- The floor of the lowest two compartments in a six-door parcel cabinet.
- Datum: the sheet's mid-plane at the cabinet's middle; x toward the doors.
- End walls: inner faces at y ±274, rivet holes at x -160, 0, 160, 12 below the datum. Back panel: face at x -228; its flanges lie against the end walls as far as x -206, above and below the datum, so the shelf's own side flanges must start ahead of them.
- A latch post stands against x 212, with screws at y ±16, 12 below.
- Middle wall: rivets at x -170 and 150, y ±43.
- Door hinge rods, 4 mm, pass at (223, ±265).
- Passing through: a grommet for a 30 mm hole at (150, 0), and a sliding bar, 2 x 22, at x 180 to 182.
- Two M4 lugs come up from below at (190, ±240).
- Load: 100 N, at worst at the middle of the front edge; the latches there allow 3 mm of sag.
- 1,000 a year.

The front edge spans 542 mm with latches at its middle, so sag governs. A plain 1.5 mm sheet would droop. Folded down 20 at the front, the edge has about 3,400 mm⁴ and gives 100 x 542³ / (48 x 70,000 x 3,400) = 1.4 mm. The unfolded corners add to that, so the 3 allowed is to be tested.

The front flange's face lies at x 212 and takes two pressed-in M4 nuts for the latch post. Flanges at both sides end at y ±274 and are riveted to the walls. All three point down, so no raised edge stops a parcel.

The front flange stops short of the corners. There the sheet runs on as two ears, with 4.2 mm holes for the hinge rods, so door and shelf are located by one piece.

The bar's slot leaves 0.4 all round. Everything is laser-cut in 5052, which folds without cracking and needs no coating inside the cabinet.

The model, in CadQuery:

```python
"""Bottom shelf."""

import math
import cadquery as cq

OPENING_Y = 274
HINGE_X = 223
HINGE_Y = 265
CLINCH_NUTS = {3: (4.2, 6.3, 1.5), 4: (5.4, 7.9, 2), 6: (8.7, 11, 4)}  # thread: shank, body and height of a self-clinching nut
SHEET = 1.5
SHELF_BACK = -226
SHELF_FRONT = 212
SHELF_RIVETS, SHELF_RIVET_DROP = (-160, 0, 160), 12
DIVIDER_RIVETS, DIVIDER_RIVET_Y = (-170, 150), 43
SILL_LUG_SCREWS = [(190, -240), (190, 240)]
RELEASE_X = 180
RELEASE_W = 22
RELEASE_T = 2
HARNESS_AT = (150, 0)
HARNESS_D = 30


def flange(start, end, out, up, t, leg, r=None):
    """A square bend and its leg on a sheet's edge. start and end lie on the face inside the bend; leg is measured from that face."""
    r, start, end, out, up = r or t, cq.Vector(start), cq.Vector(end), cq.Vector(out), cq.Vector(up)
    normal = out.cross(up)
    c = math.sqrt(0.5)
    return (
        cq.Workplane(cq.Plane(origin=start, xDir=out, normal=normal))
        .moveTo(0, 0)
        .threePointArc((r * c, r - r * c), (r, r))
        .lineTo(r, leg)
        .lineTo(r + t, leg)
        .lineTo(r + t, r)
        .threePointArc(((r + t) * c, r - (r + t) * c), (0, -t))
        .close()
        .extrude((end - start).dot(normal))
    )


WALL_Y = OPENING_Y + SHEET
RIVET_HOLE = 4.1

POST_SCREWS, EAR_ROOT = [-16, 16], 44

t, half, front = SHEET, OPENING_Y - 2 * SHEET, SHELF_FRONT - 2 * SHEET
sheet = cq.Workplane("XY", origin=(0, 0, -t / 2))

part = sheet.moveTo((SHELF_BACK + front) / 2, 0).rect(front - SHELF_BACK, 2 * half).extrude(t)
for s in (-1, 1):  # ears for the hinge rods
    ear = (
        cq.Workplane("XY", origin=(0, 0, -t / 2))
        .polyline([(front, s * half), (HINGE_X, s * half), (HINGE_X, s * (HINGE_Y - 12)), (front, s * (half - EAR_ROOT))])
        .close()
        .extrude(t)
    )
    eye = cq.Workplane("XY", origin=(HINGE_X, s * HINGE_Y, -t / 2)).circle(5.5).extrude(t)
    part = part.union(ear).union(eye)

part = (
    part.pushPoints([(HINGE_X, -HINGE_Y), (HINGE_X, HINGE_Y)]).circle(4.2 / 2).cutThruAll()
    .pushPoints([(x, s * DIVIDER_RIVET_Y) for x in DIVIDER_RIVETS for s in (-1, 1)]).circle(RIVET_HOLE / 2).cutThruAll()
    .pushPoints([HARNESS_AT]).circle(HARNESS_D / 2).cutThruAll()
    .pushPoints([(RELEASE_X + RELEASE_T / 2, 0)]).rect(RELEASE_T + 0.8, RELEASE_W + 0.8).cutThruAll()
    .pushPoints(SILL_LUG_SCREWS).circle(4.5 / 2).cutThruAll()
)

for s in (-1, 1):
    part = part.union(flange((-198, s * half, -t / 2), (front - 6, s * half, -t / 2), (0, s, 0), (0, 0, -1), t, 20))
part = part.union(flange((front, EAR_ROOT + 3 - half, -t / 2), (front, half - EAR_ROOT - 3, -t / 2), (1, 0, 0), (0, 0, -1), t, 20))

shelf_rivets = (
    cq.Workplane("XZ", origin=(0, WALL_Y, 0))
    .pushPoints([(x, -SHELF_RIVET_DROP) for x in SHELF_RIVETS])
    .circle(RIVET_HOLE / 2)
    .extrude(2 * WALL_Y)
)
post_screws = (
    cq.Workplane("YZ", origin=(front, 0, 0))
    .pushPoints([(y, -SHELF_RIVET_DROP) for y in POST_SCREWS])
    .circle(CLINCH_NUTS[4][0] / 2)
    .extrude(2 * t)
)

result = part.cut(shelf_rivets).cut(post_screws)
```
